A child's gait trainer has a foot bar that moves in and out of its housing through an upright slot. This part walls the outer side of that slot so that no finger gets in beside the bar.

- It stands against the inner face of a 2 mm steel side panel. Heights are from the floor: the panel's flat wall runs from 64 to 258 mm.
- The panel has three 4.5 mm holes for M4 × 12 screws from outside, in an upright line at heights 81, 129 and 221. The panel's front edge is 8.5 mm ahead of that line, and nothing may stand past it.
- The bar's near face runs 21 mm inward from the panel. Leave 2 to 4 mm beside it.
- A self-adhesive brush with a 5 mm wide back is stuck along the side facing the bar.
- Load: a hand's push. Indoor use.
- 600 a year.

The job is a straight wall of constant section, so I saw it from ABS bar and drill it in a jig. If the bar ever rubs, plastic will not score it.

The width follows from the gap. With 21 mm from panel to bar, 18 mm of strip leaves 3. Fore and aft it is 15 mm, centred on the screw line, so its front face stays 1 mm behind the panel's edge. That depth also leaves 5.5 mm of plastic on each side of a screw and a flat face for the brush.

The length is 190 mm, from height 66 to 256, which stays 2 mm clear of the panel's bends at both ends.

The three M4 holes are tapped right through the 18 mm. A 12 mm screw loses 2 in the panel and holds on 10 mm of thread, two and a half diameters, which suits plastic. No nuts are needed behind the panel.

The part in CadQuery (millimetres):

```python
"""Slot strip. It stands on z = 0, which is 66 above the floor."""

import cadquery as cq

STRIP_T = 15
STRIP_Z = (66, 256)
STRIP_SCREWS = (81, 129, 221)
STRIP_W = 18

strip = (
    cq.Workplane("XY")
    .box(STRIP_T, STRIP_W, STRIP_Z[1] - STRIP_Z[0], centered=(True, True, False))
)
screws = (
    cq.Workplane("XZ")
    .pushPoints([(0, z - STRIP_Z[0]) for z in STRIP_SCREWS])
    .circle(4 / 2)
    .extrude(STRIP_W, both=True)
)

result = strip.cut(screws)
```
